This shaft carries a tracked robot's sprocket and joins it to a gearbox inside the hull. Positions run outward from the side wall's outer face.

- Gearbox: hollow output, 20 mm bore with a 6 mm keyway, usable from -56 to -5 mm.
- Two ball bearings, 25 mm bore and 15 mm wide, at 3 to 18 mm and 28 to 43 mm. Their inner rings turn with the shaft and must sit tight.
- A seal sleeve, 25 mm bore, from 43 to 53 mm.
- The sprocket's hub, 25 mm bore with an 8 mm keyway, from 53 to 89 mm. A cap and an M8 screw in the shaft's end must clamp hub, sleeve and outer bearing together.
- Load: 58 Nm peak, both ways, and 1,500 N across the shaft at 63 mm. Speed 150 rpm.
- Parts must slide off for repair.
- 200 a year.

The stack of neighbours sets the diameters, so I check whether they are strong enough. The load acts 27.5 mm beyond the outer bearing's middle: 41 Nm, or 27 MPa in 25 mm. The 20 mm end, less its keyseat, sees 41 MPa of shear from 58 Nm. C45 carries both without hardening.

The shaft is turned from both ends, 139 mm long. A 31 mm shoulder from 18 to 28 mm keeps the bearings apart and takes the clamping force. The bearing seats are ground to 25.01 mm for a tight ring. Beyond them the shaft drops to 24.98 mm, so sleeve and hub slide on.

It ends at 88 mm, 1 mm inside the hub, so the cap presses on the hub and not on the shaft. The M8 thread is 22 mm deep.

The keyseats take keys 36 and 28 mm long. Each presses on its neighbour's keyway with about 77 MPa at peak torque.

The part in CadQuery (millimetres):

```python
"""Drive shaft."""

import cadquery as cq

PITCH = {3: 0.5, 4: 0.7, 5: 0.8, 6: 1, 8: 1.25, 10: 1.5}  # ISO 261 coarse
TAP_DRILL = {3: 2.5, 4: 3.3, 5: 4.2, 6: 5, 8: 6.8, 10: 8.5}
journal_tight = 0.01
big_bearing = (25, 52, 15)  # 6205-2RS
shaft_seat = big_bearing[0] + journal_tight
housing_l = 52
bearing_zs = (3, 28)
seat_end = bearing_zs[1] + big_bearing[2]
hub_from = housing_l + 1
hub_l = 36
shaft_from, shaft_to, shaft_thread = -51, hub_from + hub_l - 1, 22
shaft_profile = [(0, shaft_from), (19.98, shaft_from, 1), (19.98, 0), (shaft_seat, 0, 0.5), (shaft_seat, bearing_zs[0] + big_bearing[2]), (31, bearing_zs[0] + big_bearing[2], 0.5), (31, bearing_zs[1], 0.5),
                 (shaft_seat, bearing_zs[1]), (shaft_seat, seat_end), (24.98, seat_end), (24.98, shaft_to, 1), (0, shaft_to)]
gear_key = (6, 6, 36, -28, 10 - 3.5)  # DIN 6885 A: width, height, length; its middle and its floor
hub_key = (8, 7, 28, 70, 12.5 - 4)


def corners(profile):
    """A turned profile (diameter, z, chamfer) with its chamfers written out, as (radius, z)."""
    points, out = [cq.Vector(p[0] / 2, p[1]) for p in profile], []
    for k, (p, row) in enumerate(zip(points, profile)):
        beside = (points[k - 1], points[(k + 1) % len(points)])
        out += [p + (q - p).normalized() * row[2] for q in beside] if len(row) > 2 else [p]
    return [(p.x, p.y) for p in out]


def turned(profile):
    return cq.Workplane("XZ").polyline(corners(profile)).close().revolve(360, (0, 0), (0, 1))


def drill_depth(size, depth):
    return depth + 3 * PITCH[size]


def tapped(size, depth, top):
    """A blind tapped hole on the z axis, down from a height."""
    deep, core = drill_depth(size, depth), TAP_DRILL[size]
    return turned([(0, top), (size, top), (size, top - depth), (core, top - depth), (core, top - deep), (0, top - deep - 0.18 * core)])


def key_shape(key):
    """A parallel key, or its seat, on the +x side of the z axis."""
    width, height, length, middle, floor = key
    return cq.Workplane("YZ").workplane(offset=floor).center(0, middle).slot2D(length, width, 90).extrude(height)


result = (
    turned(shaft_profile)
    .cut(key_shape(gear_key))
    .cut(key_shape(hub_key))
    .cut(tapped(8, shaft_thread, shaft_to))
)
```
